- One design serves at both ends of a toothed belt drive: driven at one end, idling at the other.
- Belt: 2GT profile, 2 mm pitch, 6 mm wide; 60 mm of belt a turn; peak pull 90 N.
- Pin: 5 mm, with 14 mm between its shoulder and its clip. It stands still.
- Bearings: two 685 (5 x 11 x 5 mm), with a loose spacer between the inner rings.
- Driven end: a gear wheel 5 mm wide, bore 15 mm, sits against the toothed rim on the shoulder side and brings 0.86 N m.
- Belt guides: rings with a 15 mm bore, 1.5 mm thick, on the clip side and, at the idling end, on both sides.
- Cleanroom, greased for life; 120 a year.

60 mm a turn at 2 mm pitch means 30 teeth. Toothed 2GT bar is sold in aluminium, so the teeth come with the stock and only the ends and bore are turned. Hard anodising protects the teeth from the belt; the fits are masked.

The 14 mm between shoulder and clip is divided into a 5 mm spigot for the gear wheel, a 7.5 mm rim for the 6 mm belt, and a 1.5 mm spigot for a guide ring. The idling pulley takes a ring on the long spigot instead, so one part does both jobs.

Both spigots are 15.04 mm, a press fit in 15 mm bores. Pressing closes the bearing seats slightly, as only 2 mm of wall lies between. The seats are therefore 11.04 mm, and the outer rings are bonded in afterwards. A 9.5 mm bore between the seats leaves a shoulder for each outer ring.

The part in CadQuery (millimetres):

```python
"""Slide pulley."""

import math
import cadquery as cq

BEARING = {685: (5, 6.9, 11, 5), 625: (5, 8.5, 16, 5)}  # bore, inner ring, outside, width
PRESS, RING_PLAY = 0.04, 0.04  # what is pressed on a spigot closes the seat under it by up to 0.03, so the outer rings are bonded in afterwards
BELT_PITCH = 2
BELT_CORD = 0.25
TOOTH_H, CROWN_R, FLANK_R, FLANK_OFF, ROOT_R, GROOVE_PLAY = 0.75, 0.555, 1, 0.4, 0.15, 0.02  # 2GT tooth form


def tip_radius(teeth):
    return round(teeth * BELT_PITCH / math.tau - BELT_CORD, 2)


SMALL_TEETH = 30
PULLEY_L = 14
PULLEY_BORE = 9.5
SPIGOT_L = 5
FLANGE_T = 1.5
SMALL_SPIGOT = 15


def turned(profile):
    return cq.Workplane("XZ").polyline(profile).close().revolve(360, (0, 0), (0, 1))


def pulley_profile(tip, spigot):
    """A rim between two spigots, and the seats of two 685 bearings."""
    *_, outside, width = BEARING[685]
    hub, seat, far, lead = (spigot + PRESS) / 2, (outside + RING_PLAY) / 2, PULLEY_L - FLANGE_T, 0.2
    inside = [(seat + lead, 0), (seat, lead), (seat, width), (PULLEY_BORE / 2, width)]
    return [inside[0], (hub - lead, 0), (hub, lead), (hub, SPIGOT_L), (tip, SPIGOT_L), (tip, far), (hub, far), (hub, PULLEY_L - lead), (hub - lead, PULLEY_L),
            *[(r, PULLEY_L - z) for r, z in inside], *inside[:0:-1]]


def arc_middle(centre, start, end):
    """The middle of the short arc about centre."""
    return centre + (start + end - centre * 2).normalized() * (start - centre).Length


def pulley_section(teeth):
    """2GT grooves: a round floor, flanks that open outward, and rounded tips. One groove lies on +x."""
    tip, flank_r = tip_radius(teeth), FLANK_R + GROOVE_PLAY
    centre, crown = cq.Vector(tip, -FLANK_OFF), cq.Vector(tip - TOOTH_H + CROWN_R, 0)
    knee = centre + (crown - centre).normalized() * flank_r

    # the rounding touches the tip circle from inside and the flank from outside
    reach, gap, away = tip - ROOT_R, flank_r + ROOT_R, centre.Length
    along = (reach**2 - gap**2 + away**2) / (2 * away)
    across = math.sqrt(reach**2 - along**2)
    u = centre.normalized()
    rounding = u * along + cq.Vector(-u.y, u.x) * across
    crest = rounding.normalized() * tip
    lip = centre + (rounding - centre).normalized() * flank_r

    side = [(p.x, p.y) for p in (crest, arc_middle(rounding, crest, lip), lip, arc_middle(centre, lip, knee), knee)]
    half_pitch = math.pi / teeth
    groove = [
        *[(x, -y) for x, y in side],
        (tip - TOOTH_H - GROOVE_PLAY, 0),
        *side[::-1],
        (tip * math.cos(half_pitch), tip * math.sin(half_pitch)),
    ]

    points = []
    for i in range(teeth):
        c, s = math.cos(2 * half_pitch * i), math.sin(2 * half_pitch * i)
        points += [(x * c - y * s, x * s + y * c) for x, y in groove]

    section = cq.Workplane("XY").moveTo(*points[0])
    for middle, end in zip(points[1::2], points[2::2] + points[:1]):
        section = section.threePointArc(middle, end)
    return section.close()


teeth = SMALL_TEETH
spigot = SMALL_SPIGOT

wheel = pulley_section(teeth).extrude(PULLEY_L)
wheel = wheel.intersect(turned(pulley_profile(tip_radius(teeth) + 1, spigot)))

result = wheel
```
